Under the conductor window of a 720 V current transformer sits a removable yoke, and this is its back half, joined to the front half at a mid-depth seam. From the base centre, with depth from the seam: the window floor is 35 mm up; housing tongues enter at 53 to 75.5 mm each side, down to 10 mm and 17.75 mm deep; beside them the housing is open from 48.6 mm outward, 14.1 mm deep; M5 x 50 bolts from the front, heads seated 20.5 mm before the seam, cross at ±70 mm, 17 mm up, with no access behind. It holds a closing core 20 mm deep, whose ends turn up at 53 to 64 mm each side to meet the housing's U-core 33.5 mm up and whose 11 mm cross-member moves between heights 14 and 30.5 mm on 10 mm springs at ±38 mm, 34 N each, and takes T-headed feet at ±60 mm (grooves 13 x 2 mm, neck 10 mm) and M5 clamp nuts at 300 N; 10,000 a year.

Everything here can run along one pull, so I mould it in flame-retardant polycarbonate with 2.5 mm walls and no slides.

Bolts that can't be held from behind need a fixed thread. Bosses 12 mm across stand 4.5 mm behind the wall and make it deep enough for brass inserts 6 mm long.

Each spring stands on a lip that reaches 5.5 mm past the seam, more than its 5 mm radius, so the spring has a full seat before the front half goes on. Ribs guide the core and stop it at both ends of its travel.

The roof turns up 5 mm into the housing as a baffle, 13.5 mm deep, which lengthens the surface path from conductor to core. T-grooves take the feet. Two forks hold the clamp nuts; their saddles are open, so they too leave the mould along the pull. Creep there under 300 N is to be tested.

CAD program (build123d, mm):

```python
"""Back yoke shell, lying flat: x across, y up from the base, z from the seam toward the front."""

from functools import cache
from math import radians, tan
from build123d import *

HEIGHT = 199.5
HALF = 20.5
SPLIT = 35
EDGE_R = 0.8
WALL, RIB, ROOT_R, PLAY = 2.5, 1.2, 0.6, 0.25
INSIDE = HALF - WALL
RIB_DRAFT = 0.5
SHUT_DRAFT = 3
LIP_W = 1.2
LIP_H = 2
TALL_LIP_H = 5.5
DIRECTOR = 0.45
LUG_H = 9.5
FORK_L, FORK_W, FORK_GAP, NUT_L, NUT_W = 9, 13, 6.6, 5, 8.3
LUG_BORE, LUG_AXIS = 5.1, 5
FIN_X, FIN_Y, GUSSET_L, GUSSET_H, GUSSET_W = 10, 29.2, 9, 4.5, 1.5
YOKE_W, YOKE_BOTTOM, YOKE_R = 157, 1.8, 3
BOLT_X = 70
BOLT_Y = 17
BOLT_HOLE = 5.3
BOLTS = [(-BOLT_X, BOLT_Y), (BOLT_X, BOLT_Y)]
FOOT_X, GROOVE_W, GROOVE_NECK, GROOVE_H, GROOVE_TOP, RIDGE_W = 60, 13, 10, 2, 5.7, 3
TONGUE_OUT = 75.5
MOUTH_X = 52.1
GUIDES, GUIDE_T = (-44, -32, -FIN_X, FIN_X, 32, 44), 1.3
INSERT_D = 6
BOSS_D = 12
BOSS_H = 4.5
BAFFLE_X = 49.2
BAFFLE_H = 5
BACK_BAFFLE = 13.5
LEAD_IN = 0.5
BUILD = 11
STRIP = 20
LEG_X = 58.5
CORE_BOTTOM = 15.5
FLOAT, OVERTRAVEL = 4, 1.5  # the closing core follows tolerances and the shells' growth in heat
TRACK = (-BAFFLE_X, BAFFLE_X, CORE_BOTTOM - OVERTRAVEL, CORE_BOTTOM + BUILD + FLOAT)
SPRING_X = 38
SPRING_D = 10


def span(x0, x1, y0, y1, mode=Mode.ADD):
    """A rectangle in the open sketch, given by its edges."""
    with Locations(((x0 + x1) / 2, (y0 + y1) / 2)):
        Rectangle(x1 - x0, y1 - y0, mode=mode)


def drafted(amount, angle, mode=Mode.ADD):
    """Extrudes the last sketch along z; it narrows on the way, or widens if the angle is negative."""
    solids = []
    for solid in extrude(amount=abs(amount), dir=(0, 0, amount), mode=Mode.PRIVATE).solids():
        base, *sides, _ = solid.faces().sort_by(Axis.Z, reverse=amount < 0)
        solids.append(solid.draft(sides, Plane(base.center(), z_dir=(0, 0, amount)), angle))
    return add(solids, mode=mode)


def ridge(outline, height):
    """A back shell's lip, with the energy director on top."""
    with BuildPart() as lip:
        add(outline)
        drafted(height, RIB_DRAFT)
        chamfer(lip.edges().group_by(Axis.Z)[-1], DIRECTOR)
    return lip.part


def fork():
    """Two lipped cheeks, thick at the root, and the wall that takes a clamp nut's thrust."""
    with BuildPart() as cheeks:
        with BuildSketch():
            RectangleRounded(FORK_L, FORK_W, EDGE_R)
        drafted(LUG_H, SHUT_DRAFT)
        with BuildSketch():
            Rectangle(NUT_L, NUT_W)
            span(-FORK_L, 0, -FORK_GAP / 2, FORK_GAP / 2)
        drafted(LUG_H, -RIB_DRAFT, Mode.SUBTRACT)
    return cheeks.part


def fins():
    """A fork on two gussets, with an open saddle for the screw; +x points away from the window."""
    root, pitch = FORK_L / 2, (FORK_W + NUT_W) / 2
    with BuildPart() as part:
        add(fork())
        with BuildSketch(Plane.YZ), Locations((0, LUG_AXIS)):  # the nut bears all round the saddle
            Circle(LUG_BORE / 2)
            Trapezoid(LUG_BORE + 2 * LUG_H * tan(radians(RIB_DRAFT)), LUG_H, 90 + RIB_DRAFT, align=(Align.CENTER, Align.MIN))
        extrude(amount=FORK_L, mode=Mode.SUBTRACT)
        for y in (-pitch / 2, pitch / 2):
            with BuildSketch():
                span(root - 1.5, root + GUSSET_L, y - GUSSET_W / 2, y + GUSSET_W / 2)
            with BuildSketch(Plane.XY.offset(GUSSET_H)):
                span(root - 1.5, root - EDGE_R, y - RIB / 2, y + RIB / 2)
            loft(ruled=True)
    return part.part


@cache
def yoke_outside():
    """Half of the yoke, before it is hollowed."""
    with BuildPart() as yoke:
        with BuildSketch() as outline:
            span(-YOKE_W / 2, YOKE_W / 2, YOKE_BOTTOM, SPLIT)
            fillet(outline.vertices().group_by(Axis.Y)[0], YOKE_R)
        drafted(HALF, RIB_DRAFT)
        fillet(yoke.edges().group_by(Axis.Z)[-1], EDGE_R)
        with BuildSketch(), Locations((0, RIDGE_W / 2)):  # ridges that it stands on
            with GridLocations(2 * FOOT_X + GROOVE_NECK + RIDGE_W - 1, 0, 2, 1):
                RectangleRounded(RIDGE_W + 1, RIDGE_W, 1.2)
        drafted(HALF - 1, RIB_DRAFT)
        with BuildSketch():  # T-grooves for the panel feet
            for x in (-FOOT_X, FOOT_X):
                span(x - GROOVE_W / 2, x + GROOVE_W / 2, GROOVE_TOP - GROOVE_H, GROOVE_TOP)
                span(x - GROOVE_NECK / 2, x + GROOVE_NECK / 2, -1, GROOVE_TOP)
        drafted(HALF, -RIB_DRAFT, Mode.SUBTRACT)
    return yoke.part


def yoke_mouths():
    """Where tongues and core pass through the yoke's roof; eased for the core's bend and for the U's legs"""
    low, top, out = SPLIT - 2 * WALL, SPLIT + BAFFLE_H, TONGUE_OUT + PLAY
    with BuildPart() as mouths:
        with BuildSketch():
            Polygon((MOUTH_X - WALL, low), (out, low), (out, top + WALL), (MOUTH_X - 2 * LEAD_IN, top + WALL),
                    (MOUTH_X, top - WALL), (MOUTH_X, SPLIT), align=None)
        drafted(INSIDE, SHUT_DRAFT)
        mirror(about=Plane.YZ)
    return mouths.part


def yoke_lip():
    """The step in the seam, along floor and roof and up the baffles"""
    with BuildSketch() as lip:
        span(-BAFFLE_X - LIP_W, BAFFLE_X + LIP_W, SPLIT - WALL, SPLIT + BAFFLE_H)
        span(-BAFFLE_X, BAFFLE_X, SPLIT - WALL + LIP_W, HEIGHT, Mode.SUBTRACT)
        span(-BAFFLE_X, BAFFLE_X, YOKE_BOTTOM + WALL - LIP_W, YOKE_BOTTOM + WALL)
    return lip.sketch


def spring_seats():
    """Tall lips on the floor, so that each spring stands wholly in the back shell"""
    with BuildSketch() as lips, Locations([(x, YOKE_BOTTOM + WALL - LIP_W / 2) for x in (-SPRING_X, SPRING_X)]):
        Rectangle(SPRING_D, LIP_W)
    return lips.sketch


def yoke_half(baffle):
    """What the two yoke shells have in common."""
    with BuildPart() as shell:
        add(yoke_outside())
        with BuildSketch():
            span(BAFFLE_X, LEG_X, SPLIT - WALL, SPLIT + BAFFLE_H)
            mirror(about=Plane.YZ)
        drafted(baffle, SHUT_DRAFT)
        with BuildSketch():  # rooms between the guide ribs
            span(WALL - YOKE_W / 2, YOKE_W / 2 - WALL, YOKE_BOTTOM + WALL, SPLIT - WALL)
            with Locations((-FOOT_X, 0), (FOOT_X, 0)):
                RectangleRounded(GROOVE_W + 4, 2 * GROOVE_TOP + 4, 2, mode=Mode.SUBTRACT)
            for x in GUIDES:
                span(x - GUIDE_T / 2, x + GUIDE_T / 2, 0, SPLIT, Mode.SUBTRACT)
        drafted(INSIDE, RIB_DRAFT, Mode.SUBTRACT)
        fillet(shell.edges(Select.LAST).group_by(Axis.Z)[-1], ROOT_R)
        with BuildSketch(Plane.XY.offset(STRIP / 2 + PLAY)):  # the closing core's track
            span(*TRACK)
        drafted(-STRIP / 2 - PLAY, -RIB_DRAFT, Mode.SUBTRACT)
        with BuildSketch(Plane.XY.offset(SPRING_D / 2 + PLAY)):  # ribs that close the springs' cups
            for x in (-SPRING_X, SPRING_X):
                span(x - RIB / 2, x + RIB / 2, YOKE_BOTTOM + 1, CORE_BOTTOM - OVERTRAVEL)
        drafted(INSIDE - SPRING_D / 2 - PLAY, -RIB_DRAFT)
        add(yoke_mouths(), mode=Mode.SUBTRACT)
        with Locations(BOLTS):
            Hole(BOLT_HOLE / 2)
        with Locations([Location((x, FIN_Y, HALF), -90) for x in (-FIN_X, FIN_X)]):
            add(fins())
    return shell.part


with BuildPart() as shell:
    mirror(yoke_half(BACK_BAFFLE), Plane.XY)
    add([ridge(yoke_lip(), LIP_H), ridge(spring_seats(), TALL_LIP_H)])
    with BuildSketch(Plane.XY.offset(-HALF)), Locations(BOLTS):  # bosses for the inserts
        Circle(BOSS_D / 2)
    drafted(-BOSS_H, SHUT_DRAFT)
    with Locations(BOLTS):
        Hole(INSERT_D / 2)

result = shell.part
```
